- Holds two upright servo reducers, shafts down, over a robot's carriage plate. Each drives a toothed belt that runs forward, one strand inside a hollow beam and the other in a recess along its side.
- Datum: the plate's top face and the front shaft's axis. The rear shaft stands 92 mm behind it.
- Belt centres: 83 mm above the plate at the front shaft, 52 mm at the rear one.
- Reducers: 70 mm body, 52 mm pilot, four M5 on a 62 mm circle, belt centre 27 mm from the mounting face.
- Pulleys: 41.5 mm over their flanges.
- Each belt pulls its shaft forward with 1,300 N.
- The beam ends 45 mm ahead of the front shaft. There are 65 mm free on either side of the shafts.
- The pulleys must be reachable from one side.
- 400 a year.

Belt heights and the 27 mm offset put the reducers' faces at 110 and 79 mm, so the top is a step. One block of 6061 carries both, which keeps the shafts parallel whatever the plate does.

The belts pull with 1,300 × (83 + 52) mm = 175 N m about the plate. I answer with a 30 mm thick wall along one side and a 20 mm wall across the back. The front and the other side stay open for belts and hands. The top is 7 mm thick, and the side wall clears the pulley flanges by 6 mm.

Four M8 screws come up through the plate. The two rearmost lie about 170 mm from the front edge, so tilting loads them with about 0.5 kN each.

It is milled from a block, with both pilots bored to 52.02 mm and a lead-in on each. Then it is tumbled.

The model, in CadQuery:

```python
"""Kick drive mount. z = 0 is the plate's top face; the front shaft's axis stands at x = -3, y = 155, and +y points to the rear."""

import math
import cadquery as cq

PITCH = {8: 1.25}
CLEARANCE = {5: 5.5}
LEAD_IN = 0.5

# Servo reducer's face
SERVO_PILOT = 52
SERVO_CIRCLE = 62
SERVO_SCREW = 5
MOUNT_WALL = 7

ROLLER_OUT = 20  # the belt's middle above the face that carries the stud
PULLEY_OUT = MOUNT_WALL + ROLLER_OUT
KICK_X = (-60, 15)
KICK_AXIS_X = -3
KICK_BELT_Z = (83, 52)
KICK_PULLEY_Y = (155, 247)
KICK_SERVOS = [(KICK_AXIS_X, y, z + PULLEY_OUT) for y, z in zip(KICK_PULLEY_Y, KICK_BELT_Z)]
KICK_MOUNT_SCREW = 8
KICK_MOUNT_SCREW_LONG = 25
KICK_MOUNT_GRIP = 10
KICK_MOUNT_POINTS = [(-47, 135), (-47, 200), (-47, 282), (15, 294)]

high, low = (place[2] for place in KICK_SERVOS)

mount = (
    cq.Workplane("YZ", origin=(KICK_X[0], 0, 0))
    .polyline([(116, 0), (304, 0), (304, low), (202, low), (202, high), (116, high)])
    .close()
    .extrude(32 - KICK_X[0])
    .edges(cq.selectors.NearestToPointSelector(((KICK_X[0] + 32) / 2, 202, low)))
    .fillet(9)
)

pocket = (
    cq.Workplane("YZ", origin=(-30, 0, 0))
    .polyline([
        (100, -10), (284, -10), (284, low - MOUNT_WALL),
        (191, low - MOUNT_WALL), (191, high - MOUNT_WALL), (100, high - MOUNT_WALL),
    ])
    .close()
    .extrude(62)
    .edges(cq.selectors.NearestToPointSelector((1, 284, low - MOUNT_WALL)))
    .fillet(9)
    .edges(cq.selectors.NearestToPointSelector((1, 191, high - MOUNT_WALL)))
    .fillet(9)
)
mount = mount.cut(pocket)

# Pilot bores with a lead-in, and clearance holes for the reducers' screws
reach = SERVO_CIRCLE * math.sqrt(0.5)
for place in KICK_SERVOS:
    face = cq.Workplane("XY", origin=place)
    mount = (
        mount.copyWorkplane(face)
        .circle((SERVO_PILOT + 0.02) / 2)
        .cutBlind(-MOUNT_WALL)
        .edges(cq.selectors.NearestToPointSelector(place))
        .chamfer(LEAD_IN)
        .copyWorkplane(face)
        .rarray(reach, reach, 2, 2)
        .circle(CLEARANCE[SERVO_SCREW] / 2)
        .cutBlind(-MOUNT_WALL)
    )

# Blind tapped holes with the tap drill running on
pitch = PITCH[KICK_MOUNT_SCREW]
thread_end = KICK_MOUNT_SCREW_LONG + 1.5 - KICK_MOUNT_GRIP
mount = (
    mount.copyWorkplane(cq.Workplane("XY"))
    .pushPoints(KICK_MOUNT_POINTS)
    .circle(KICK_MOUNT_SCREW / 2)
    .cutBlind(thread_end)
    .copyWorkplane(cq.Workplane("XY"))
    .pushPoints(KICK_MOUNT_POINTS)
    .circle(round(KICK_MOUNT_SCREW - pitch + 0.01, 1) / 2)
    .cutBlind(thread_end + 3 * pitch)
)

result = mount
```
